- Outer ring of a drone motor's rotor: it carries the magnets, closes their magnetic circuit and passes the torque to the rotor's end cap.
- Datum: the cap's flange face, measured downward.
- Cap: flange 104 mm across, spigot 100.96 mm, reaching 4 down.
- Magnets: ring of 42 poles, 100.94 outside, 17 long, from 4.5 to 21.5 down. Take 0.7 T in the air gap.
- Fixed motor base below: 104 mm across, its top 27 down; it must not rub.
- Peak torque 8.5 N m, speed 3,950 rpm; the magnets weigh 72 g.
- Spray and damp air blow through the motor.
- 1,800 a year.

The ring has to conduct flux, so it is mild steel. The pole pitch is π × 101 / 42 = 7.6 mm, and half of each pole's flux turns along the ring. At 0.7 T a 1.5 mm wall carries 0.7 × 3.8 / 1.5 = 1.8 T, just under saturation. A 1 mm wall would need 2.7 T and leak.

That makes it 101 mm inside and 104 outside, flush with the cap. Strength hardly matters: the magnets' pull at full speed stretches the wall by about 2.5 MPa.

It is bored and turned from tube in one chucking, so the magnets' seat and the cap's seat share one bore. Both are bonded. The 8.5 N m put about 0.15 MPa on the glue at the spigot.

The length is 26 mm, which covers the magnets and stops 1 mm above the base. Paint keeps off rust. The bore stays bare until cap and magnets are bonded, as they have only 0.02 and 0.03 mm of room all round; the open strip below the magnets is painted afterwards.

CAD program (build123d, mm):

```python
"""Yoke. Z points up, and the cap's flange face is at z = 81."""

from functools import cache
from build123d import *

MOTOR_D = 104
YOKE_BORE = 101
YOKE_Z = (55, 81)


def outline(points, radius=0.0, plane=Plane.XY):
    """A polygon with rounded corners; a point's third number is its own radius."""
    with BuildSketch() as sketch:
        with BuildLine():
            Polyline(*[p[:2] for p in points], close=True)
        make_face()
        for p in points:
            if r := p[2] if len(p) > 2 else radius:
                fillet(sketch.vertices().sort_by_distance((*p[:2], 0))[0], r)
    face = sketch.face()
    return plane * (face if face.normal_at().Z > 0 else -face)


def rectangle(x0, x1, y0, y1):
    return [(x0, y0), (x1, y0), (x1, y1), (x0, y1)]


def revolved(profile):
    """A round piece about z from its (radius, z) corners."""
    section = outline(profile, plane=Plane.XZ)
    with BuildPart() as piece:
        revolve(section, Axis.Z)
    return piece.part


def sleeve(inner, outer, z0, z1):
    return revolved(rectangle(inner / 2, outer / 2, z0, z1))


@cache
def make_yoke():
    return sleeve(YOKE_BORE, MOTOR_D, *YOKE_Z)


result = make_yoke()
```
